- Holds a servo at the end of a robot's shin or upper arm; four per robot, 4,000 a year.
- Datum: the servo's output axis, at the middle of its case.
- Case: 40.5 mm over its two end faces, 20 mm thick, reaching 30 mm below the axis. Each face has M2 threads 20.5 mm below the axis, 7 mm to either side, and one 27.5 mm below on the centreline.
- A moving fork passes 5.3 mm outside each face. The 20 mm discs that carry it, centred on the axis, turn 2.15 mm outside each face.
- Below lies the next bracket's flat web, its face 33.5 mm from the axis. It has an 8 mm centre hole and four 2.2 mm holes on a 14 mm circle, at 45° to the axis.
- A cable tie 0.9 mm thick must pass beside the case.
- Loads: 17 N along the limb; 1.67 N m about the axis at stall.

A small U grips the servo by both faces and lays its web flat on the next bracket. I make it from 1.5 mm 5052-H32 aluminium, 40.8 mm wide inside, which leaves 0.15 mm a side for paint.

With both cheeks sharing the stall torque, the worst case screw takes about 47 N, or 16 MPa on its hole. The web is the weaker place. At its bend reliefs it is 17.5 mm wide, and half the torque twists each end: 835 ÷ (17.5 × 1.5² ÷ 3) = 64 MPa in shear, below the 110 or so at which it yields.

A lip 5 mm high stiffens each long edge of the web. The lips stand 1 mm off the case, enough for the cable tie. The web's inner face lies 2 mm beyond the case's end.

The lips have only 2 mm of flat, too short for a brake, so a form die in a small press turns up the lips and cheeks of the laser-cut blank in one stroke. At 4,000 a year that simple tool pays; a multi-slide works from coil and would make the year's parts within a day. Powder coating finishes it.

The model, in CadQuery:

```python
"""Saddle."""

import cadquery as cq
from math import cos, radians, sin

T = 1.5  # load-bearing sheet; every inside bend radius is one thickness
FIT = 0.15  # play on each side of a fork; it takes the powder coat, and the screws spring the cheeks shut
M2_CLEAR = 2.4
M2_CLOSE = 2.2  # for rivets
RELIEF = T  # beside a bend that ends inside its blank
SERVO_H = 40.5
SERVO_FACE = SERVO_H / 2
HORN_PCD = 14
HORN_HOLE = 8
MOUNT_AT = 20.5  # centre of the case's own hole circle
HORN_HOLES = [(HORN_PCD / 2, 0), (0, HORN_PCD / 2), (-HORN_PCD / 2, 0), (0, -HORN_PCD / 2)]
CASE_IN = SERVO_FACE + FIT  # half the inside width of a bracket round a case
SADDLE_W, SADDLE_REACH = 23, 32
WEB_LIP, WEB_LIPS = 5, 25  # a lip stiffens each long edge of the web: high, and over both; a cable tie passes between the saddle's lip and its servo
RIVETS = [(HORN_PCD / 2 * cos(radians(turn)), HORN_PCD / 2 * sin(radians(turn))) for turn in range(45, 360, 90)]  # saddle to the next bracket's web
WEB_SPARE_X = 13
WEB_HOLES = [(0, 0, HORN_HOLE), *[(x, y, M2_CLOSE) for x, y in RIVETS], *[(side * WEB_SPARE_X, 0, M2_CLEAR) for side in (-1, 1)]]

inside = CASE_IN
reach = SADDLE_REACH
width = SADDLE_W
axis = -MOUNT_AT

web, flat = -reach - T, inside - T
root, half = WEB_LIPS / 2 - 2 * T, flat - RELIEF - 0.5

# The U: round-ended cheeks joined by the web
u = (
    cq.Workplane("YZ")
    .moveTo(-width / 2, web)
    .lineTo(width / 2, web)
    .lineTo(width / 2, axis)
    .threePointArc((0, axis + width / 2), (-width / 2, axis))
    .close()
    .extrude(inside + T, both=True)
    .edges("|Y")
    .fillet(2 * T)
)
cavity = (
    cq.Workplane("XY", origin=(0, 0, -reach))
    .box(2 * inside, 2 * width, reach, centered=(True, True, False))
    .edges("|Y and <Z")
    .fillet(T)
)
u = u.cut(cavity)

# The horn's pattern in both cheeks: four M2 on a 14 mm circle
horn = cq.Workplane("YZ", origin=(0, 0, axis))
u = u.cut(horn.circle(HORN_HOLE / 2).extrude(2 * inside, both=True))
u = u.cut(horn.pushPoints(HORN_HOLES).circle(M2_CLEAR / 2).extrude(2 * inside, both=True))

# Holes in the web, and room for the lips with a relief at each end of their bends
sheet = cq.Workplane("XY", origin=(0, 0, web))
for x, y, d in WEB_HOLES:
    u = u.cut(sheet.moveTo(x, y).circle(d / 2).extrude(T))
u = u.cut(sheet.rarray(1, 2 * root + width, 1, 2).rect(2 * (half + RELIEF), width).extrude(T))
u = u.cut(sheet.rarray(2 * half + RELIEF, 2 * root, 2, 2).circle(RELIEF / 2).extrude(T))

# Lips, bent up from the long edges of the web
bend = web + 2 * T
diagonal = sin(radians(45))
lip = (
    cq.Workplane("YZ")
    .moveTo(root, web)
    .threePointArc((root + 2 * T * diagonal, bend - 2 * T * diagonal), (root + 2 * T, bend))
    .lineTo(root + 2 * T, web + WEB_LIP)
    .lineTo(root + T, web + WEB_LIP)
    .lineTo(root + T, bend)
    .threePointArc((root + T * diagonal, bend - T * diagonal), (root, web + T))
    .close()
    .extrude(half, both=True)
)

result = u.union(lip).union(lip.mirror("XZ"))
```
